Six power transistors under a motor's driver board must pass their heat to the metal floor below them.
- Each transistor is 3.3 mm square. They stand in a straight row at 4.1 mm pitch, centred 14.6 mm from the motor axis, 23.8 mm from end to end.
- Their faces are 1.3 mm from the floor, and solder height and the board's seating can vary this by 0.1 mm.
- Toward the axis, a magnet turns at radius 12 mm. Away from it, a connector slot in the floor starts 16.8 mm out. Nothing may reach either.
- The floor is conductive under its coating, so the path must insulate.
- The board is removed for repair, and is held only by small screws, so contact pressure must stay low.
- One per motor, 1,500 a year.

A gap that varies by 0.1 mm needs something soft, and a board that comes off again rules out a bonded joint. Filled silicone sheet conducts heat, insulates and clings by its own tack during assembly. A steel-rule die cuts it.

The pad is 1.5 mm thick and is squeezed to 1.3 mm, about 13%. At the widest gap, 1.4 mm, a pad of full thickness still touches all six transistors; at 1.2 mm it is squeezed by 20%. But such sheet is commonly sold to ±10%, and a pad of 1.35 mm would stop 0.05 mm short of the transistors at the widest gap. The sheet must therefore be held to 1.5 ±0.05 mm: gauge each sheet before it is cut. A year's pads take only about 0.11 m² of it.

One strip 24 mm long covers the whole row, so there is one piece to place instead of six. It is 3.0 mm wide, slightly less than the transistors. Squeezed to 1.3 mm it spreads to about 3.5 mm, inside the 4.8 mm between the magnet and the slot. The corners are rounded to 0.5 mm.

The part in build123d (millimetres):

```python
"""Thermal pad."""

from build123d import *

PAD_L = 24.0
PAD_W = 3.0
PAD_T = 1.5
PAD_R = 0.5

with BuildPart() as pad:
    with BuildSketch():
        RectangleRounded(PAD_L, PAD_W, PAD_R)
    extrude(amount=PAD_T)

result = pad.part
```
